- Pins for a robot's wheel suspension. One design serves three places on each side: the rocker's pivot, its swing stop and the damper's upper eye.
- It spans two fixed steel cheeks, 4 mm thick and 54.6 mm apart over their outer faces, with reamed 10 mm holes.
- At the pivot, the rocker's own cheeks lie just inside the fixed ones, 5.3 mm from centre to centre. They turn on polymer bushes whose bore is 9.96 to 9.98 mm once pressed in.
- At the stop it carries a rubber sleeve of 9.6 mm bore; at the damper, an eye of 10.02 mm.
- Worst load: 450 N at each end.
- The rocker swings 7° each way, all day, near wet floors.
- It goes in from one side and must come out again for service.
- 6,000 a year.

Stainless 303 turns freely and won't rust inside a polymer bush. At 6,000 a year the pin is a simple bar job.

The bushes set the diameter. At 9.92 mm the pin has 0.04 to 0.06 mm of play in them; a full 10 mm pin wouldn't enter. The same size suits the damper's eye, and the rubber sleeve grips it.

Bending is slight: 450 N × 5.3 mm = 2.4 N m on 96 mm³ is 25 MPa.

A head 14 mm across and 3 mm thick stops the pin on one side. On the other, an 8 mm groove takes a standard E-clip, so the pin comes out without a press. The groove begins 55.0 mm from the head, which leaves 0.4 mm of float over the cheeks. Beyond it 2.5 mm of pin backs the clip, the last 0.8 mm of it chamfered to lead the pin in.

The part in CadQuery (millimetres):

```python
"""Arm pin."""

import cadquery as cq

ARM_W = 44
ARM_T = 4
PIN_D = 10
DAMPER_PIN_D = 8
BUSH_FLANGE = 1
SUPPORT_W = ARM_W + 2 * (ARM_T + BUSH_FLANGE + 0.3)
BEAM_PIN_D = 14
PIN_PLAY = {PIN_D: 0.08, BEAM_PIN_D: 0.08, DAMPER_PIN_D: 0.04}  # the arm and beam pins leave room for the bushes, which close in their plated seats
CLIPS = {PIN_D: (8, 16, 1), BEAM_PIN_D: (12, 23, 1.3), DAMPER_PIN_D: (6, 12, 0.7)}  # DIN 6799: groove, outside, thickness
PIN_HEAD, PIN_END, PIN_FLOAT = 3, 2.5, 0.4


def pin_profile(d, grip):
    """(radius, z) of a headed pin, from the head's end to the tip; the head bears at z = 0."""
    r, (groove, _, clip), z = (d - PIN_PLAY[d]) / 2, CLIPS[d], grip + PIN_FLOAT
    tip = z + clip + 0.1 + PIN_END
    return [(0, -PIN_HEAD), (d / 2 + 1.5, -PIN_HEAD), (d / 2 + 2, 0.5 - PIN_HEAD), (d / 2 + 2, 0), (r, 0), (r, z), (groove / 2, z), (groove / 2, z + clip + 0.1), (r, z + clip + 0.1), (r, tip - 0.8), (r - 0.8, tip), (0, tip)]


def turned(points):
    """A round piece about z, from its (radius, z) outline."""
    return cq.Workplane("XZ").polyline(points).close().revolve(360, (0, 0, 0), (0, 1, 0))


def make_arm_pin():
    return turned(pin_profile(PIN_D, SUPPORT_W))


result = make_arm_pin()
```
